A fixed mast stands over the spinning rotor of our combat robot, and two M5 screws pin it to a stub inside. I'd like one small piece at its foot to act as the nut for both, since loose nuts would shake off into the rotor.

Datum is the mast's axis at its lower end. The mast is 34 mm across. The screws come through from behind at 20 and 60 mm up, and 6 mm of thread stands out in front. A lid spins 1 mm below the mast's end, so nothing may hang lower. A ring spins round it all, 128 mm from the axis.

The piece is in plain view and will be painted red, so the front should look clean. It gets vibration and the odd flying scrap. One only.

One bar takes both threads, so neither can turn or drop off alone. The screws themselves could still shake loose, so they are set with threadlocker each time they go in. It is 6061-T6, sawn and milled, 20 mm wide and 86 mm high.

The back is milled to the mast's own 17 mm radius. The bar wraps 3 mm round the tube, which keeps it from twisting while the screws are tightened and spreads their pull over the thin wall.

At the middle it is 11 mm thick. That allows 7.5 mm of M5 thread for the 6 mm that arrives, with the drill's run-out beyond and still 1.9 mm of metal in front. The holes stay blind and the painted face unbroken. The two upright front edges have 3 mm chamfers, so they don't chip as sharp corners would. The bar's lower end is level with the mast's, which keeps the 1 mm over the lid. It reaches only 29 mm from the axis.

CAD program (CadQuery, mm):

```python
"""Mast collar. The red saddle at the mast's foot, drawn about the mast's axis. It is the nut of the two screws that pin the mast."""

import cadquery as cq

MAST_D = 34
MAST_COLLAR_W, MAST_COLLAR_H, MAST_COLLAR_FRONT, MAST_COLLAR_BACK, MAST_COLLAR_EDGE = 20, 86, 28, 14, 3
MAST_SCREWS = (20, 60)  # above the mast's foot
PITCH = {4: 0.7, 5: 0.8, 6: 1, 8: 1.25, 10: 1.5, 12: 1.75, 16: 2}
TAP_DRILL = {4: 3.3, 5: 4.2, 6: 5, 8: 6.8, 10: 8.5, 12: 10.2, 16: 14}


def drill(places, d, depth):
    """Flat-bottomed holes from the collar's back towards its front."""
    return (
        cq.Workplane("XZ", origin=(0, -MAST_COLLAR_BACK, 0))
        .pushPoints(places)
        .circle(d / 2)
        .extrude(depth)
    )


def tap_blind(body, places, d, depth):
    """Blind threads, with the core hole two pitches deeper."""
    return body.cut(drill(places, d, depth)).cut(drill(places, TAP_DRILL[d], depth + 2 * PITCH[d]))


MAST_COLLAR_TAP = 7.5

part = (
    cq.Workplane("XY")
    .center(0, -(MAST_COLLAR_FRONT + MAST_COLLAR_BACK) / 2)
    .rect(MAST_COLLAR_W, MAST_COLLAR_FRONT - MAST_COLLAR_BACK)
    .extrude(MAST_COLLAR_H)
    .edges("|Z and <Y")
    .chamfer(MAST_COLLAR_EDGE)
    .cut(cq.Workplane("XY").circle(MAST_D / 2).extrude(MAST_COLLAR_H))
)

result = tap_blind(part, [(0, z) for z in MAST_SCREWS], 5, MAST_COLLAR_TAP + MAST_D / 2 - MAST_COLLAR_BACK)
```
